In our laboratory balance the pan stands on a sprung stem, which slides in the load receiver of the weighing cell. Please design the part that guides the stem at the top and stops it from rising. Heights are from the receiver's top face, on the stem's axis.

- **Receiver:** thread M10 x 1, 13.5 mm deep. Flexure notches begin 9 mm from the axis.
- **Stem:** shank 5.97 mm. Its collar, 8.4 mm across, must stop at -11.5 mm. A spring of 1.14 N/mm holds it there with 12 N.
- **Lined bush, bought:** 6 x 8 x 6 mm, with its middle at +4 mm.
- **Surroundings:** a cover with a 19 mm hole round the axis; the housing's deck at +8 mm.

A press of 16.5 N at the pan's rim, 60 mm out, is shared with a second guide 54.5 mm lower. That makes 16.5 x 60 / 54.5 = 18 N sideways. Indoors, 10 to 30 °C; 4,000 a year.

Stop and guide belong on one axis, so one turned piece does both. Brass C360 cuts cleanly in a fine thread and small bores. The stem slides on the bought liner, so the brass itself need not be a bearing.

- **Lower end:** it lies 11.5 mm below the head and is the stop. Each millimetre of error there would change the spring's preload by 1.14 N. The 6.5 mm bore clears the shank and leaves a ring for the 8.4 mm collar to bear on.
- **Liner seat:** 8 mm across and 6 mm deep from the top, so the liner ends flush and its middle lies at +4 mm.
- **Head:** 15 mm across, which stays 1.5 mm off the flexure notches and 2 mm off the cover. It is 7 mm high, 1 mm under the deck.
- **Undercut:** 1.5 mm long below the head, so the head seats flat.
- **Two 1.5 mm holes** take a pin spanner, as the round head has no flats.

Thread and bore are cut in one chucking.

The model, in CadQuery:

```python
"""Stem bush."""

import cadquery as cq

SIDES = (1, -1)
SHANK_D = 6
LINER = 1
BUSH_THREAD, BUSH_L, BUSH_D, BUSH_HEAD, BUSH_PINS = 10, 11.5, 15, 7, (5.75, 1.5, 3)


def turned(profile):
    """A solid of revolution from (radius, z) points."""
    return cq.Workplane("XZ").polyline(profile).close().revolve(360, (0, 0, 0), (0, 1, 0))


def drilled(d, depth):
    """A blind hole along -z with the drill's point."""
    return turned([(0, 0), (d / 2, 0), (d / 2, -depth), (0, -depth - 0.3 * d)])


bore, seat, thread, head = SHANK_D / 2 + 0.25, SHANK_D / 2 + LINER, BUSH_THREAD / 2, BUSH_D / 2
pin_r, pin_d, pin_depth = BUSH_PINS
bush = turned([(bore, -BUSH_L), (thread - 0.6, -BUSH_L), (thread, 0.6 - BUSH_L), (thread, -1.5), (thread - 0.7, -1.5), (thread - 0.7, 0), (head, 0), (head, BUSH_HEAD),
               (seat, BUSH_HEAD), (seat, BUSH_HEAD - SHANK_D), (bore, BUSH_HEAD - SHANK_D)])
for s in SIDES:
    bush = bush.cut(drilled(pin_d, pin_depth).translate((s * pin_r, 0, BUSH_HEAD)))  # for a pin spanner

result = bush
```
